Design the structural middle of a small waterproof servo. It carries motor, position sensor and gear pins; a cover closes each end.

Datum: middle of the servo's base, Z up, X toward the motor.
- Covers: 22.8 × 12.6 mm, R1.4, rims at Z 4.0 and 14.35. Each seam is 0.5 mm, with a 0.6 mm wide gasket. Stop faces inside the gaskets: Z 4.0 and 15.25. Inside its gasket the lower cover is also recessed to Z 3.35, to take a lip: along both sides as far as X ±7.55, and at the −X end, over the cable, as far as Y ±2.55.
- Output shaft, 1.5 mm: X −5.4. Gear pins: 1.2 mm at X 0.6; 1.0 mm at X 5.33, Y −3.00. Finest mesh: module 0.2.
- Motor: X 6.7, 9 mm can with 7 mm flats, 3.2 mm spigot, front at Z 13.0.
- Sensor: 9 mm, on the output axis, front at Z 13.3, with two key slots and a 2.6 mm bush that stands 0.4 mm proud of the front.
- Circuit board: top at Z 6.1.
- Lowest gear, on the 1.2 mm pin: 9.3 mm across, from Z 14.45. The gear round the output shaft: from Z 15.75.
- Four 1.2 mm screws: ±9.65, ±4.55.

The shaft pushes 48 N sideways, and its gear 50 N down. 50,000 a year.

Everything that sets a gear centre belongs in one piece, so a deck at Z 14.3 spans the case, with sensor and motor below it.

I mould it in PBT-GF30, which hardly swells in water. Moulded seats scatter too much for module 0.2, so the shaft bearing, both pin seats and the motor seat are reamed in one jig, to 0.04 mm zones. The pin seats are 0.01 mm under the pins, for a press.

A boss rises to Z 15.7 round the output shaft. With the deck it gives 1.95 mm of bearing length, and it takes the downward push. It is cut back on one side for the neighbouring wheel.

Lips above and below back the gaskets, and the case bottoms on the covers' stop faces to hold the seams at 0.5 mm. The gasket seats slope toward the lips, to keep the cords in.

A partition steadies the motor and ends at Z 7.6, above the board. Ribs key the sensor and keep the board down. The blind hole opposite the 1.0 mm pin has no task here.

CAD program (FreeCAD, mm):

```python
"""Middle case."""

import math
import FreeCAD as App
import Part
from FreeCAD import Vector

CASE_L, CASE_W, CASE_R = 22.8, 12.6, 1.4
DRAFT = 0.6
WALL = 1.0
BOTTOM_TOP, MIDDLE_TOP = 4.0, 13.85
SEAM = 0.5
SEAT_LAND, SEAT_DEPTH = 0.15, 0.15  # the gasket's seat falls toward the lip and keeps it in
MIDDLE_Z = BOTTOM_TOP + SEAM
LIP_INSET = 0.65
LIP_H = 1.4
LEAD_IN = 0.15
LOWER_LIP_H = 1.1                   # short, so that lip and skirt fill
LOWER_LIP_Z, UPPER_LIP_Z = MIDDLE_Z - LOWER_LIP_H, MIDDLE_TOP + LIP_H
MIDDLE_WALL, WAIST_Z = 1.5, (LOWER_LIP_Z + UPPER_LIP_Z) / 2
DECK_Z = 14.3
POT_SEAT_Z, MOTOR_SEAT_Z = 13.3, 13.0
RIB_T, INSIDE_R, CORNER_R = 0.8, 0.25, 0.4
SCREW_X, SCREW_Y = 9.65, 4.55
SCREW_D = 1.2
SCREW_HOLE, POST_R = 1.3, 1.25
LOWER_POST_R = 1.5                  # in the middle case and the base
TONGUE_X, TONGUE_Y = 7.4, 2.4       # so far the lower lip reaches into the base


class Gear:
    def __init__(self, module, teeth, shift, z0, z1):
        self.module, self.teeth, self.shift, self.z0, self.z1 = module, teeth, shift, z0, z1


SHIFT = 0.35
MOTOR_PINION, WHEEL_1 = Gear(0.2, 10, SHIFT, 14.6, 16.9), Gear(0.2, 23, -SHIFT, 15.75, 16.75)
PINION_1, WHEEL_2 = Gear(0.2, 11, SHIFT, 14.5, WHEEL_1.z0), Gear(0.2, 45, -SHIFT, 14.5, 15.4)
WHEEL_3 = Gear(0.2, 48, -SHIFT, 15.8, 16.8)
WHEEL_4 = Gear(0.25, 37, -SHIFT, 17.2, 18.7)
PINION_4, WHEEL_5 = Gear(0.3, 10, SHIFT, WHEEL_4.z1, 22.3), Gear(0.3, 30, -SHIFT, 19.0, 21.2)
END_PLAY = 0.05
HARD_PLAY = 0.02                    # in the deck's bearing and the motor's seat


def centres(pinion, wheel):
    return pinion.module * (pinion.teeth + wheel.teeth) / 2


def tip_r(gear):
    return gear.module * (gear.teeth / 2 + gear.shift + 1)


def root_r(gear):
    return gear.module * (gear.teeth / 2 + gear.shift - 1.25)


OUTPUT_X, MOTOR_X = -5.4, 6.7
CENTRE_X = OUTPUT_X + centres(PINION_4, WHEEL_5)
FIRST_ARM, MOTOR_ARM, SPAN = centres(PINION_1, WHEEL_2), centres(MOTOR_PINION, WHEEL_1), MOTOR_X - CENTRE_X
FIRST_ANGLE = math.acos((FIRST_ARM ** 2 + SPAN ** 2 - MOTOR_ARM ** 2) / (2 * FIRST_ARM * SPAN))
OUTPUT, CENTRE, MOTOR = (OUTPUT_X, 0), (CENTRE_X, 0), (MOTOR_X, 0)
FIRST = (CENTRE_X + FIRST_ARM * math.cos(FIRST_ANGLE), -FIRST_ARM * math.sin(FIRST_ANGLE))
CENTRE_PIN_D, CENTRE_PIN_L, CENTRE_PIN_Z = 1.2, 12, 11.9
FIRST_PIN_D = 1.0
FIRST_PIN_L = 6
PIN_GRIP = 0.01                     # the deck's reamed holes are that much under the pins
SPARE_HOLE_Z = 13.45                # its floor
PINION_WINDOW = 4.0
THRUST_R, THRUST_Z = 1.9, WHEEL_3.z0 - 2 * END_PLAY     # the deck's boss under gear 3: lower bearing and thrust face of the output
MOTOR_D = 9
MOTOR_FLATS = 7
MOTOR_BOSS_D = 3.2
MOTOR_BOSS_H = 0.8
POT_D = 9
POT_SHAFT = 1.5
POT_BUSH_D, POT_BUSH_H = 2.6, 0.4
PARTITION_Z = 7.6
POT_KEY_Y = 4.05
SEAT_PLAY, POCKET_PLAY = 0.05, 0.13     # the second at the mouth of a drafted pocket
BOARD_X0, BOARD_X1, BOARD_W, BOARD_T, BOARD_Z = -9.8, 2.9, 9.5, 0.8, 5.3
BOARD_CORNER = 2.3                  # clears the screw posts
BOARD_RESTS = (OUTPUT_X, 0.4)
SCREWS = [(sx * SCREW_X, sy * SCREW_Y) for sx in (-1, 1) for sy in (-1, 1)]


def edges_at(part, z):
    return [e for e in part.Edges if all(abs(v.Z - z) < 1e-4 for v in e.Vertexes) and abs(e.CenterOfMass.z - z) < 1e-4]


def narrowing(z0, z1, angle=DRAFT):
    """How far a drafted wall moves in from z0 to z1."""
    return abs(z1 - z0) * math.tan(math.radians(angle))


def rounded(z, arcs):
    """A closed line of arcs (x, y, radius, first and last angle), with straight lines between them."""
    curves = [[Vector(x + r * math.cos(a), y + r * math.sin(a), z) for a in (a0, (a0 + a1) / 2, a1)]
              for x, y, r, a0, a1 in arcs]
    edges = []
    for curve, following in zip(curves, curves[1:] + curves[:1]):
        edges.append(Part.Arc(*curve).toShape())
        if curve[2].distanceToPoint(following[0]) > 1e-6:
            edges.append(Part.makeLine(curve[2], following[0]))
    return Part.Wire(edges)


def outline(z, inset=0.0):
    """The case's plan, or a line that runs inside it."""
    r = max(CASE_R - inset, 0.4)
    x, y = CASE_L / 2 - inset - r, CASE_W / 2 - inset - r
    return rounded(z, [(sx * x, sy * y, r, i * math.pi / 2, (i + 1) * math.pi / 2)
                       for i, (sx, sy) in enumerate([(1, 1), (-1, 1), (-1, -1), (1, -1)])])


def dish(inset, z0, z1):
    """A slope all round, from a line inside the case's plan to the lip."""
    return Part.makeLoft([outline(z0, inset), outline(z1, LIP_INSET)], True, True)


def room(z, inset, post_r=POST_R, corner_r=CORNER_R):
    """The plan inside a wall, with a post round each screw, and its corners rounded."""
    x, y = CASE_L / 2 - inset - corner_r, CASE_W / 2 - inset - corner_r
    reach = post_r + corner_r
    dy = math.sqrt(reach ** 2 - (SCREW_X - x) ** 2)
    dx = math.sqrt(reach ** 2 - (SCREW_Y - y) ** 2)
    a, b = math.atan2(dy, SCREW_X - x), math.atan2(SCREW_Y - y, dx)
    corner = [(x, SCREW_Y - dy, corner_r, 0, a),
              (SCREW_X, SCREW_Y, post_r, a + math.pi, b + math.pi),
              (SCREW_X - dx, y, corner_r, b, math.pi / 2)]
    half = corner + [(-cx, cy, r, math.pi - a1, math.pi - a0) for cx, cy, r, a0, a1 in reversed(corner)]
    return rounded(z, half + [(-cx, -cy, r, a0 + math.pi, a1 + math.pi) for cx, cy, r, a0, a1 in half])


def drafted_block(x, y, length, width, z0, z1, angle=DRAFT - 0.1):
    """A rectangle round (x, y) drawn from z0 to z1, narrowing by its draft."""
    wires = []
    for z, inset in ((z0, 0), (z1, narrowing(z0, z1, angle))):
        dx, dy = length / 2 - inset, width / 2 - inset
        wires.append(Part.makePolygon([Vector(x - dx, y - dy, z), Vector(x + dx, y - dy, z), Vector(x + dx, y + dy, z),
                                       Vector(x - dx, y + dy, z), Vector(x - dx, y - dy, z)]))
    return Part.makeLoft(wires, True, True)


def groove(z, side, play):
    """The plan of the open groove from the motor's axis to a screw beside it."""
    r = SCREW_D / 2 + play
    along = math.atan2(side * SCREW_Y, SCREW_X - MOTOR_X)
    return rounded(z, [(SCREW_X, side * SCREW_Y, r, along - math.pi / 2, along + math.pi / 2),
                       (MOTOR_X, 0, r, along + math.pi / 2, along + 3 * math.pi / 2)])


def motor_room(play, z0, z1):
    """The room round the can; the two screws beside it run in open grooves."""
    end_play = play - narrowing(z0, z1, DRAFT - 0.1)
    can = Part.makeCone(MOTOR_D / 2 + play, MOTOR_D / 2 + end_play, z1 - z0, Vector(*MOTOR, z0))
    can = can.common(drafted_block(*MOTOR, MOTOR_FLATS + 2 * play, 2 * MOTOR_D, z0, z1))
    for side in (-1, 1):
        can = can.fuse(Part.makeLoft([groove(z0, side, play), groove(z1, side, end_play)], True, True))
    return can.removeSplitter()


BOARD_OUTLINE = [(BOARD_X1, -BOARD_W / 2), (BOARD_X1, BOARD_W / 2), (BOARD_X0 + BOARD_CORNER, BOARD_W / 2), (BOARD_X0, BOARD_W / 2 - BOARD_CORNER),
                 (BOARD_X0, BOARD_CORNER - BOARD_W / 2), (BOARD_X0 + BOARD_CORNER, -BOARD_W / 2)]

case = Part.makeLoft([outline(MIDDLE_Z), outline(MIDDLE_TOP, narrowing(MIDDLE_Z, MIDDLE_TOP))], True, True)
# The two seats and lips that carry the gaskets
for z, depth in ((MIDDLE_Z, SEAT_DEPTH), (MIDDLE_TOP, -SEAT_DEPTH)):
    land = SEAT_LAND + narrowing(MIDDLE_Z, z)
    case = case.cut(dish(land, z, z + depth))
lip = Part.Face(outline(LOWER_LIP_Z, LIP_INSET)).extrude(Vector(0, 0, UPPER_LIP_Z - LOWER_LIP_Z))
lip = lip.makeChamfer(LEAD_IN, edges_at(lip, LOWER_LIP_Z) + edges_at(lip, UPPER_LIP_Z))
case = case.fuse(lip).removeSplitter()

# Beside the screws and the motor, where it is thin, the lower lip only backs the gasket and bottoms on the base's rim
rim_h = BOTTOM_TOP - LOWER_LIP_Z
rim = Part.makeBox(CASE_L, CASE_W, rim_h, Vector(-CASE_L / 2, -CASE_W / 2, LOWER_LIP_Z))
# Where the lower lip reaches into the base: along both sides, and over the cable
rim = rim.cut(Part.makeBox(2 * TONGUE_X, CASE_W, rim_h, Vector(-TONGUE_X, -CASE_W / 2, LOWER_LIP_Z)))
rim = rim.cut(Part.makeBox(CASE_L, 2 * TONGUE_Y, rim_h, Vector(-CASE_L, -TONGUE_Y, LOWER_LIP_Z)))
case = case.cut(rim)
case = case.cut(Part.Face(room(DECK_Z, MIDDLE_WALL, POST_R + 0.1)).extrude(Vector(0, 0, LIP_H)))

# Room for potentiometer, board and motor
inset = narrowing(LOWER_LIP_Z, POT_SEAT_Z)
inside = Part.makeLoft([room(LOWER_LIP_Z, MIDDLE_WALL, LOWER_POST_R),
                        room(POT_SEAT_Z, MIDDLE_WALL + inset, LOWER_POST_R + inset, CORNER_R - inset)], True, True)
inside = inside.makeFillet(INSIDE_R, edges_at(inside, POT_SEAT_Z))
case = case.cut(inside)
case = case.cut(Part.makeCone(POT_D / 2 + POCKET_PLAY, POT_D / 2 + SEAT_PLAY - 0.01, POT_SEAT_Z - LOWER_LIP_Z,
                              Vector(*OUTPUT, LOWER_LIP_Z)))
board = Part.Face(Part.makePolygon([Vector(x, y, LOWER_LIP_Z) for x, y in BOARD_OUTLINE + BOARD_OUTLINE[:1]]))
board = board.makeOffset2D(2 * SEAT_PLAY)
case = case.cut(board.extrude(Vector(0, 0, BOARD_Z + BOARD_T + 2 * END_PLAY - LOWER_LIP_Z)))

# Motor pocket: seat, a partition that ends above the board, and two ribs
partition_x = MOTOR_X - MOTOR_FLATS / 2 - SEAT_PLAY - WALL / 2
case = case.fuse(Part.makeBox(CASE_L / 2 - WALL - partition_x, CASE_W - 2 * WALL, POT_SEAT_Z - MOTOR_SEAT_Z,
                              Vector(partition_x, WALL - CASE_W / 2, MOTOR_SEAT_Z)))
case = case.fuse(drafted_block(partition_x - 0.02, 0, WALL, CASE_W - 2 * WALL, POT_SEAT_Z, PARTITION_Z))
for side in (-1, 1):
    case = case.fuse(drafted_block(MOTOR_X, side * (MOTOR_D + 3 * SEAT_PLAY + WALL) / 2, RIB_T + 0.1, WALL,
                                   POT_SEAT_Z, PARTITION_Z))
case = case.removeSplitter()
case = case.cut(motor_room(POCKET_PLAY, LOWER_LIP_Z, MOTOR_SEAT_Z))

# Ribs that key the potentiometer and keep the board down
for x in BOARD_RESTS:
    for side in (-1, 1):
        case = case.fuse(drafted_block(x, side * (POT_KEY_Y + MIDDLE_WALL / 2), RIB_T + 0.1, MIDDLE_WALL,
                                       POT_SEAT_Z, BOARD_Z + BOARD_T + 2 * END_PLAY))
case = case.removeSplitter()

# Boss under gear 3, cut back for wheel 2: it takes a push on the output and the side load of its lower end
thrust = Part.makeCylinder(THRUST_R, THRUST_Z - DECK_Z, Vector(*OUTPUT, DECK_Z))
thrust = thrust.cut(Part.makeCylinder(tip_r(WHEEL_2) + LEAD_IN, THRUST_Z - DECK_Z, Vector(*CENTRE, DECK_Z)))
case = case.fuse(thrust)

# Boss of the centre pin, tied to the partition, and the thrust faces of gears 2 and 1
boss_h = POT_SEAT_Z - CENTRE_PIN_Z + RIB_T
case = case.fuse(Part.makeCone(CENTRE_PIN_D + 0.15, CENTRE_PIN_D + 0.2, boss_h, Vector(*CENTRE, POT_SEAT_Z - boss_h)))
case = case.fuse(Part.makeBox(partition_x - CENTRE_X, 2 * RIB_T, boss_h, Vector(CENTRE_X, -RIB_T, POT_SEAT_Z - boss_h)))
case = case.fuse(Part.makeCylinder(CENTRE_PIN_D, WHEEL_2.z0 - 2 * END_PLAY - DECK_Z, Vector(*CENTRE, DECK_Z)))
case = case.fuse(Part.makeCylinder(root_r(PINION_1) - 0.1, PINION_1.z0 - END_PLAY - DECK_Z, Vector(*FIRST, DECK_Z)))
case = case.removeSplitter()
case = case.cut(Part.makeCylinder((CENTRE_PIN_D - PIN_GRIP) / 2, CENTRE_PIN_L, Vector(*CENTRE, CENTRE_PIN_Z)))

# The first pin's seat goes through to the motor's face, and the spare hole opposite is blind
for at in (Vector(*FIRST, MOTOR_SEAT_Z), Vector(FIRST[0], -FIRST[1], SPARE_HOLE_Z)):
    case = case.cut(Part.makeCylinder((FIRST_PIN_D - PIN_GRIP) / 2, FIRST_PIN_L, at))
case = case.cut(Part.makeCylinder((POT_BUSH_D + SEAT_PLAY) / 2, POT_BUSH_H + END_PLAY, Vector(*OUTPUT, POT_SEAT_Z)))
case = case.cut(Part.makeCylinder((POT_SHAFT + HARD_PLAY) / 2, CASE_L, Vector(*OUTPUT, POT_SEAT_Z)))
case = case.cut(Part.makeCylinder((MOTOR_BOSS_D + HARD_PLAY) / 2, DECK_Z - MOTOR_SEAT_Z, Vector(*MOTOR, MOTOR_SEAT_Z)))
case = case.cut(Part.makeCylinder(PINION_WINDOW / 2, LIP_H, Vector(*MOTOR, MOTOR_SEAT_Z + MOTOR_BOSS_H)))
for at, d, mouth in ((OUTPUT, POT_BUSH_D + SEAT_PLAY, POT_SEAT_Z), (MOTOR, MOTOR_BOSS_D + HARD_PLAY, MOTOR_SEAT_Z)):
    case = case.cut(Part.makeCone(d / 2 + LEAD_IN, d / 2, LEAD_IN, Vector(*at, mouth)))

# Screw holes: at the cable end drafted both ways from their waist, at the motor end down to their grooves
for x, y in SCREWS:
    if x < 0:
        case = case.cut(Part.makeCone(SCREW_HOLE / 2 - 0.03, SCREW_HOLE / 2 + 0.03, UPPER_LIP_Z - WAIST_Z, Vector(x, y, WAIST_Z)))
        case = case.cut(Part.makeCone(SCREW_HOLE / 2 + 0.03, SCREW_HOLE / 2 - 0.03, WAIST_Z - LOWER_LIP_Z, Vector(x, y, LOWER_LIP_Z)))
    else:
        case = case.cut(Part.makeCone(SCREW_HOLE / 2 - 0.02, SCREW_HOLE / 2 + 0.01, UPPER_LIP_Z - MOTOR_SEAT_Z, Vector(x, y, MOTOR_SEAT_Z)))

result = case.removeSplitter()
Part.show(result)
```
